- Rear skin of a robot's torso; technicians remove it often.
- Datum: floor, robot's middle, y rearward.
- Outline, half width/depth at height: 192/190 at 251, 123/117 at 408, 130/107 at 640, 156/102 at 800, 42/42 at 933 mm. Lower edge at 218.
- Front shell: meets at y 0, wall 3 mm, rebated for a lap from 224 to 790 high.
- Posts with M4 threads end at y 75: x ±90, heights 395 and 700.
- Neck, 75 mm, rises through the top; arm hubs, 36 mm, pass sideways at 825.
- Stop button at (0, 745): 22.3 mm hole, face at y 101; a slap gives 100 N.
- Hatch, 90 × 140 × 3 mm, centred at 530, inner face y 97, screws 74 × 124 apart; its parts need 60 × 84, centred at 520.
- Flush 3 mm shoulder panel above 790; screws at (0, 830), (±78, 850).
- 1,000 a year.

This is a deep double-curved skin with recesses, screw seats and a lap, 1,000 times a year, so I mould it in ABS with a 3 mm wall. It pulls off backward: the skin is drafted toward the parting, and the bosses by 0.5 degrees. On top of the shoulders the sides of the shoulder panel's recess follow the pull for up to about 30 mm, and without draft would scuff or stick in the mould. They lean by 0.5 degrees too, so that the recess widens rearward from the parting, by 0.9 mm at its lower edge. I ask the panel's designer to lean the panel's edge alike: with a straight edge, the gap of 0.3 mm would grow to 1.2 mm there.

The screws sit in four deep sleeves that run inward to a 3 mm floor on the posts. The slap on the stop button thus reaches the posts mainly through the two upper sleeves, and the four screws come out from behind.

A lip 1.2 mm thick reaches 2.7 mm past the parting into the front shell's rebate, and lines the two skins up between 227 and 787 mm. The stop button has a flat seat 46 mm across. The hatch's recess leaves 0.5 mm round it, with four 6.5 mm bosses behind. The shoulder panel's recess is 3.3 mm deep. A 10 mm hole at 580 mm, where the moulding's sprue is drilled away, disappears under the hatch.

The part in CadQuery (millimetres):

```python
"""Back shell."""

import math
import cadquery as cq

LEFT = 1
RIGHT = -1
FRONT = -1
BACK = 1
SIDES = (LEFT, RIGHT)
X, Y, Z = cq.Vector(1, 0, 0), cq.Vector(0, 1, 0), cq.Vector(0, 0, 1)
FAR = 600  # longer than anything that a cut has to pass
TORSO_ROWS = [(50, 229, 229, 229, 2.4), (130, 223, 223, 223, 2.4), (197, 210, 210, 210, 2.4), (251, 192, 192, 190, 2.3), (303, 167, 168, 164, 2.3),
              (355, 140, 141, 136, 2.25), (408, 123, 122, 117, 2.2), (470, 117, 116, 109, 2.2), (540, 120, 116, 107, 2.2), (640, 130, 116, 107, 2.2),
              (730, 144, 112, 106, 2.3), (800, 156, 105, 102, 2.4), (840, 160, 98, 96, 2.4), (870, 155, 88, 88, 2.4), (895, 141, 75, 77, 2.4),
              (912, 116, 62, 66, 2.3), (923, 82, 51, 55, 2.2), (933, 42, 42, 42, 2)]
SKIN_LEAN = 0.015  # draft of each half at its parting
WALL = 3  # body shells and their black panels
GAP = 0.3  # between two shells
SEAT = WALL + GAP  # depth of a panel's recess
LAP, LAP_LONG, LAP_TOP = 1.4, 3, 790  # lapped seam between front and back
DRAFT = 0.5  # bosses, sleeves and the sides of the panel's recess
SLOT_HIGH = 218
NECK_HOLE, HUB_HOLE = 78, 41
NAPE_EDGE = [(0, 872), (25, 876), (45, 888), (58, 905), (64, 922), (66, 945)]
CAPE_EDGE = [(0, 790), (45, 796), (85, 815), (114, 848), (131, 884), (135, 912), (136, 940)]
CAPE_BOSSES = [(0, 83, 830), (78, 70, 850), (-78, 70, 850)]
BOSS, PILOT, PILOT_DEEP, CUP, SCREW_WAY = 6.5, 2.3, 9, 7.6, 3.3  # for 2.9 screws in plastic
SLEEVE_BORE = 8.6
SPRUE_HOLE = 10
BACK_SPRUE_Z = 580
STOP_Z, STOP_Y, STOP_SEAT, STOP_HOLE = 745, 101, 46, 22.3  # 22 mm push-button cut-out, IEC 60947-5-1
HATCH_Z, HATCH_Y, HATCH_SIZE, HATCH_SCREWS = 530, 97, (90, 140), (74, 124)
HATCH_WINDOW = (60, 84)
HATCH_WINDOW_Z = 520
CLEAR = {2.5: 2.9, 3: 3.4, 4: 4.5, 5: 5.5, 6: 6.6, 10: 10.5}  # ISO 273
RAIL = 20
RAIL_Y = 15
CROSSBARS = (395, 700)
SHELL_X = 90
SHELL_POST = 70
CROSSBAR_Y = RAIL_Y - RAIL / 2
BRIDGE_TOP = 863
BRIDGE_HALF = 102
SHOULDER_Z = 825


def totals(steps):
    """The running totals of the steps, from 0."""
    run = [0]
    for step in steps:
        run.append(run[-1] + step)
    return run


def span(run, s):
    """The number of the step in which s lies."""
    return min(sum(r <= s for r in run), len(run) - 1) - 1


def even(rows, count):
    """Rows at even steps, on curves that pass through the given rows and never overshoot them."""
    steps = [math.hypot(b[0] - a[0], max(abs(v - u) for u, v in zip(a[1:], b[1:]))) for a, b in zip(rows, rows[1:])]
    rates = [[(v - u) / h for u, v in zip(a, b)] for a, b, h in zip(rows, rows[1:], steps)]
    slopes = [rates[0], *([2 * p * q / (p + q) if p * q > 0 else 0 for p, q in zip(a, b)] for a, b in zip(rates, rates[1:])), rates[-1]]
    run, out = totals(steps), []
    for i in range(count):
        s = run[-1] * i / (count - 1)
        k = span(run, s)
        t, h = (s - run[k]) / steps[k], steps[k]
        out.append([(1 + 2 * t) * (1 - t) ** 2 * a + t * (1 - t) ** 2 * h * p + t * t * (3 - 2 * t) * b + t * t * (t - 1) * h * q
                    for a, b, p, q in zip(rows[k], rows[k + 1], slopes[k], slopes[k + 1])])
    return out


def arch(half, high, p, q, spans, lean=0.0):
    """Evenly spaced points (across, up) on half of a superellipse; p and q say how full it is, and lean is its draft."""
    turns = [k * math.pi / 400 for k in range(401)]
    rise = [math.sin(t) ** (2 / q) if 0 < k < 400 else 0 for k, t in enumerate(turns)]
    fine = [((half - lean * high * r) * math.copysign(abs(math.cos(t)) ** (2 / p), math.cos(t)), high * r) for t, r in zip(turns, rise)]
    run = totals(math.hypot(b[0] - a[0], b[1] - a[1]) for a, b in zip(fine, fine[1:]))
    out = []
    for k in range(spans + 1):
        s = run[-1] * k / spans
        i = span(run, s)
        t = (s - run[i]) / (run[i + 1] - run[i])
        out.append(tuple(u + (v - u) * t for u, v in zip(fine[i], fine[i + 1])))
    return out


def sunk(grid, depth):
    """A grid of sections moved inward by depth, square to the surface; the first and the last section stay flat."""
    out, count = [], len(grid[0])
    for i, row in enumerate(grid):
        before, after = grid[max(i - 1, 0)], grid[min(i + 1, len(grid) - 1)]
        middle, moved = sum(row, cq.Vector()) * (1 / count), []
        for j in range(count):
            across = row[min(j + 1, count - 1)] - row[max(j - 1, 0)]
            moved.append(across.cross(after[j] - before[j]).normalized())
        way = math.copysign(depth, sum(n.dot(middle - p) for n, p in zip(moved, row)))
        moved = [p + n * way for p, n in zip(row, moved)]
        if i in (0, len(grid) - 1):
            level = sum(p.z for p in moved) / count
            moved = [cq.Vector(p.x, p.y, level) for p in moved]
        out.append(moved)
    return out


def half_body(grid, depth, pull):
    """Half a body through arched sections, depth under its skin. The deeper it lies, the further it reaches past the parting."""
    wires = []
    for row in sunk(grid, depth):
        row[0], row[-1] = [p - pull * (p.dot(pull) - grid[0][0].dot(pull) + depth / 4) for p in (row[0], row[-1])]
        ways = [(b - a) * 0.25 + pull * ((b - a).dot(pull) * 0.75) for a, b in (row[:2], row[-2:])]
        curve = cq.Edge.makeSpline(row, tangents=ways, parameters=list(range(len(row))), scale=False)
        wires.append(cq.Wire.assembleEdges([curve, cq.Edge.makeLine(row[-1], row[0])]))
    return cq.Solid.makeLoft(wires)


def torso_grid(side):
    return [[cq.Vector(x, side * y, z) for x, y in arch(half, front if side == FRONT else back, n, n, 16, SKIN_LEAN)]
            for z, half, front, back, n in even(TORSO_ROWS, 44)]


def torso(side, depth=0):
    """The front or the back half of skirt and torso."""
    return half_body(torso_grid(side), depth, cq.Vector(0, side, 0))


def tan(degrees):
    return math.tan(math.radians(degrees))


def corners(wide, long, x=0, y=0):
    """The four corners of a rectangle about (x, y)."""
    return [(x + i * wide / 2, y + k * long / 2) for i in (1, -1) for k in (1, -1)]


def slab(x=(-FAR, FAR), y=(-FAR, FAR), z=(-FAR, 2 * FAR)):
    return cq.Workplane("XY").box(x[1] - x[0], y[1] - y[0], z[1] - z[0], centered=False).translate((x[0], y[0], z[0]))


def pegs(places, way, d, long, draft=0, start=0):
    """Round pins that are d across where they start, and widen by their draft. They start this far along their way from the places."""
    pins = []
    for at in places:
        foot = cq.Vector(at) + way * start
        if draft:
            pins.append(cq.Solid.makeCone(d / 2, d / 2 + long * tan(draft), long, foot, way))
        else:
            pins.append(cq.Solid.makeCylinder(d / 2, long, foot, way))
    return cq.Compound.makeCompound(pins)


def shifted(points, by):
    """The points of a curve, moved to the right of its way."""
    points = [cq.Vector(*p) for p in points]
    ways = [(points[min(k + 1, len(points) - 1)] - points[max(k - 1, 0)]).normalized() for k in range(len(points))]
    return [p + cq.Vector(way.y, -way.x) * by for p, way in zip(points, ways)]


def inside_edge(edge, grow, draft):
    """All that lies within a U-shaped panel edge, from front to back. It widens rearward by its draft, and is true to the edge at the parting."""
    points = [(-x, z) for x, z in edge[:0:-1]] + edge
    ends = []
    for y in (-FAR / 3, FAR / 3):
        curve = [cq.Vector(p.x, y, p.y) for p in shifted(points, grow + y * tan(draft))]
        ends.append(cq.Wire.assembleEdges([cq.Edge.makeSpline(curve), cq.Edge.makeLine(curve[-1], curve[0])]))
    return cq.Workplane(obj=cq.Solid.makeLoft(ends, True))


BACK_FIXINGS = [(s * SHELL_X, CROSSBAR_Y + SHELL_POST, z) for z in CROSSBARS for s in SIDES]
HATCH_FIXINGS = [(x, HATCH_Y, z) for x, z in corners(*HATCH_SCREWS, 0, HATCH_Z)]


def on_back(y, z):
    return cq.Workplane(cq.Plane(origin=(0, y, z), xDir=(-1, 0, 0), normal=(0, 1, 0)))


def cape_zone(grow):
    return inside_edge(CAPE_EDGE, grow, DRAFT).cut(inside_edge(NAPE_EDGE, -grow, -DRAFT))


def hatch_outline(grow):
    return cq.Sketch().rect(HATCH_SIZE[0] + 1 + 2 * grow, HATCH_SIZE[1] + 1 + 2 * grow).vertices().fillet(8.5 + grow)


def back_form(depth):
    """The back shell as a solid, depth under its outer face: with the cape's recess, the seats of stop button and hatch, and the screws' sleeves."""
    hatch_seat = (
        on_back(HATCH_Y - depth, HATCH_Z)
        .placeSketch(hatch_outline(depth), hatch_outline(depth + 20 * tan(3)).moved(cq.Location(cq.Vector(0, 0, 20))))
        .loft()
    )
    return (
        cq.Workplane(obj=torso(BACK, depth))
        .cut(cape_zone(depth).cut(torso(BACK, SEAT + depth)))
        .cut(pegs(CAPE_BOSSES, Y, CUP + 4 * depth / 3, 50, DRAFT, start=-depth))
        .cut(pegs([(0, STOP_Y, STOP_Z)], Y, STOP_SEAT + 2 * depth, 20, 3, start=-depth))
        .cut(hatch_seat)
        .cut(pegs(BACK_FIXINGS, Y, SLEEVE_BORE + 4 * depth / 3, 120, DRAFT, start=WALL - depth))
    )


shell = (
    back_form(0)
    .cut(back_form(WALL))
    .cut(slab(y=(-FAR, GAP / 2)))
    .cut(slab(z=(-FAR, SLOT_HIGH)))
)

# lip of the lapped seam
seam = slab(y=(GAP - LAP_LONG, GAP), z=(SLOT_HIGH + 3 * WALL, LAP_TOP - WALL))
lip = seam.intersect(torso(FRONT, LAP + GAP)).cut(torso(FRONT, WALL - GAP / 3))
shell = shell.union(lip)

# the ways for the neck and the two arm hubs, which both halves share
shell = shell.cut(pegs([(0, 0, BRIDGE_TOP)], Z, NECK_HOLE, FAR / 4))
for s in SIDES:
    shell = shell.cut(pegs([(s * BRIDGE_HALF, 0, SHOULDER_Z)], X * s, HUB_HOLE, FAR / 4))

window = on_back(HATCH_Y, HATCH_WINDOW_Z).rect(*HATCH_WINDOW).extrude(-2 * WALL).edges("|Y").fillet(8)
shell = (
    shell
    .cut(pegs(CAPE_BOSSES, -Y, SCREW_WAY, 2 * WALL))
    .cut(pegs(BACK_FIXINGS, Y, CLEAR[4], 2 * WALL))
    .cut(pegs([(0, STOP_Y, STOP_Z)], -Y, STOP_HOLE, 2 * WALL))
    .cut(pegs([(0, HATCH_Y, BACK_SPRUE_Z)], -Y, SPRUE_HOLE, 2 * WALL))
    .cut(window)
    .union(pegs(HATCH_FIXINGS, Y, BOSS, PILOT_DEEP - WALL / 2, DRAFT, start=-PILOT_DEEP))
    .cut(pegs(HATCH_FIXINGS, -Y, PILOT, PILOT_DEEP, DRAFT))
)

result = shell
```
